Please design the ring of a shaft stop. It slides by hand over the end of a plain 14 mm h9 steel shaft, and must close and grip all round without marking it when one screw is tightened.

Take the shaft's axis at mid-width as datum. The screw is an ISO 4762 M4 × 12, head 7 mm across and 4 mm high. Its axis is square to the shaft and passes 11.5 mm from the datum. When seated, the head's underside is 5 mm above the level of the datum and the shank points down. At 2 N m it pulls with 2 kN.

A carriage pushes on either face with up to 500 N; the faces must run true to the bore within 0.1 mm. Users reset the stop about 100 times. It works indoors, in view, and is touched with bare hands. Keep the ring within 12 mm of shaft length, a 40 mm circle and 17 g. We need 50,000 a year.

The mass limit points to aluminium: 5.0 cm³ of 6061-T6 weighs 13.5 g, where steel would weigh 39 g. It also springs back and anodises evenly, which keeps hands clean.

The ring is 30 mm outside, 14 mm H8 inside and 10 mm wide. Bore and faces are turned from bar in one chucking, so they run true. A 1.6 mm slit lets it close. A groove of equal width opposite, 1.5 mm deep, leaves a 6.5 mm hinge, and the same saw cuts both.

The 4.5 mm clearance hole frees the screw in the upper jaw, so its whole pull crosses the slit to the M4 thread below. That hole leaves 2.3 mm to the bore and 1.2 mm to the rim at the slit. A 7.5 mm counterbore takes the head, with 1.25 mm to each face; its 118° seat is left by the drill. It breaks through the rim, which costs about a quarter of the head's bearing circle once that edge is broken. The thread runs right through, so chips fall out. The rim slopes 50° at the screw's axis, where a drill would wander, so a 7.5 mm end mill must first cut a flat 5.2 mm above the datum.

Chamfers on rim and bore alone would not make the ring safe for bare hands. The slit, groove, counterbore and thread's lower mouth come off the machine with sharp edges, about 50° where the counterbore breaks through the rim and only 26° where the thread does. The ring is therefore tumbled in abrasive media before anodising, which breaks these by 0.2 mm.

The part in FreeCAD (millimetres):

```python
"""Collar."""

import math

import FreeCAD as App
import Part
from FreeCAD import Vector

OUTER_D = 30
BORE_D = 14  # ISO 286 H8, slides on a plain shaft 14 h9
WIDTH = 10
CHAMFER = 0.4  # rim and bore; tumbling breaks the other edges by 0.2, not modelled
SLIT = 1.6  # one saw cuts the slit and the hinge groove
GROOVE_DEPTH = 1.5
GROOVE_X = BORE_D / 2 + GROOVE_DEPTH
SCREW_X = -11.5
COUNTERBORE_D = 7.5
SEAT_Z = 5.2  # where the counterbore's wall meets its conical seat
DRILL_POINT = 118  # the seat is left by the drill, so its lip dips where it meets the rim
CLEARANCE_D = 4.5  # ISO 273 medium, through the upper jaw
THREAD_D = 4  # ISO 261 M4, 6H in the lower jaw

start = Vector(0, -WIDTH / 2, 0)
axis = Vector(0, 1, 0)
collar = Part.makeCylinder(OUTER_D / 2, WIDTH, start, axis)
collar = collar.cut(Part.makeCylinder(BORE_D / 2, WIDTH, start, axis))
rims = [e for e in collar.Edges if isinstance(e.Curve, Part.Circle)]
collar = collar.makeChamfer(CHAMFER, rims)

# Counterbore with its seat, and the tapped hole right through
# Clearance hole: the drill's point leaves a lead-in on the lower jaw
slope = math.tan(math.radians(DRILL_POINT / 2))
seat_end = SEAT_Z - (COUNTERBORE_D - CLEARANCE_D) / 2 / slope
lead_in_end = -SLIT / 2 - (CLEARANCE_D - THREAD_D) / 2 / slope
profile = [
    (0, -OUTER_D / 2),
    (THREAD_D / 2, -OUTER_D / 2),
    (THREAD_D / 2, lead_in_end),
    (CLEARANCE_D / 2, -SLIT / 2),
    (CLEARANCE_D / 2, seat_end),
    (COUNTERBORE_D / 2, SEAT_Z),
    (COUNTERBORE_D / 2, OUTER_D / 2),
    (0, OUTER_D / 2),
]
points = [Vector(SCREW_X + r, 0, z) for r, z in profile]
screw_hole = Part.Face(Part.makePolygon(points + points[:1])).revolve(
    Vector(SCREW_X, 0, 0), Vector(0, 0, 1), 360
)
collar = collar.cut(screw_hole)

# Slit through one wall, and on into the other as the hinge groove
slit = Part.makeBox(
    OUTER_D, WIDTH, SLIT, Vector(GROOVE_X - OUTER_D, -WIDTH / 2, -SLIT / 2)
)
collar = collar.cut(slit)

result = collar
Part.show(result)
```
